When a child holds a dancing toy's leg, the gear on its crank shaft must slip near 90 mN m, in both directions, and take up the drive again unaided. This part is the half of that clutch that turns with the shaft: it sits on a knurled 3.5 mm length, backed by a 6 mm retaining clip that starts 2.0 mm from the gear's flat face. A spring presses the gear toward it and lets the gear back off by at least 0.6 mm. The gear's face can take any matching pattern out to 5 mm radius; a neighbouring pinion sweeps to within 6.8 mm of the shaft's axis. The box is greased and closed, and the volume is 200,000 a year.

A plain friction face would change its torque with every smear of grease, so the clutch uses teeth that climb out of notches.

Six radial teeth, 0.6 mm high with 45° flanks, slip alike both ways and drop in again within a sixth of a turn. They lie between 2.5 and 4.3 mm radius. They are as wide inside as outside, so they bear and climb at their outer ends. At that 4.3 mm radius, 90 mN m is 21 N round the ring, and with 45° flanks the spring must press about as hard, before friction. Each tooth then carries 3.5 N on a root of 1.5 × 1.8 mm, on average only 1.3 MPa.

The body is 9 mm across and 2 mm thick, so it reaches exactly to the clip, which takes the thrust. Its 3.42 mm bore is pressed on the knurl, which takes the torque.

Acetal slides well on the gear and is injection moulded with the teeth in place. The gate is on the plain face, outside the clip, so its mark cannot tilt the ring.

The model, in FreeCAD:

```python
"""Clutch ring."""

import FreeCAD as App
import Part
from FreeCAD import Vector

SHAFT_D = 3.5
CLUTCH_D, CLUTCH_T, CLUTCH_TEETH, CLUTCH_TOOTH = 9, 2, 6, 0.6


def clutch_teeth(z, play):
    """Radial teeth of 90 degrees that point down from z."""
    x = 2.5 - play
    profile = Part.makePolygon([
        Vector(x, -0.15, z - CLUTCH_TOOTH - play),
        Vector(x, 0.15, z - CLUTCH_TOOTH - play),
        Vector(x, CLUTCH_TOOTH + 0.15 + play, z),
        Vector(x, -CLUTCH_TOOTH - 0.15 - play, z),
        Vector(x, -0.15, z - CLUTCH_TOOTH - play),
    ])
    tooth = Part.Face(profile).extrude(Vector(1.8 + 2 * play, 0, 0))
    return [tooth.rotated(Vector(0, 0, 0), Vector(0, 0, 1), 360 * k / CLUTCH_TEETH)
            for k in range(CLUTCH_TEETH)]


ring = Part.makeCylinder(CLUTCH_D / 2, CLUTCH_T)
top_edges = [e for e in ring.Edges if e.CenterOfMass.z > CLUTCH_T - 0.01]
ring = ring.makeChamfer(0.3, top_edges)
ring = ring.multiFuse(clutch_teeth(0, 0))
ring = ring.cut(Part.makeCylinder(SHAFT_D / 2 - 0.04, CLUTCH_T + 2, Vector(0, 0, -1)))

result = ring.removeSplitter()
Part.show(result)
```
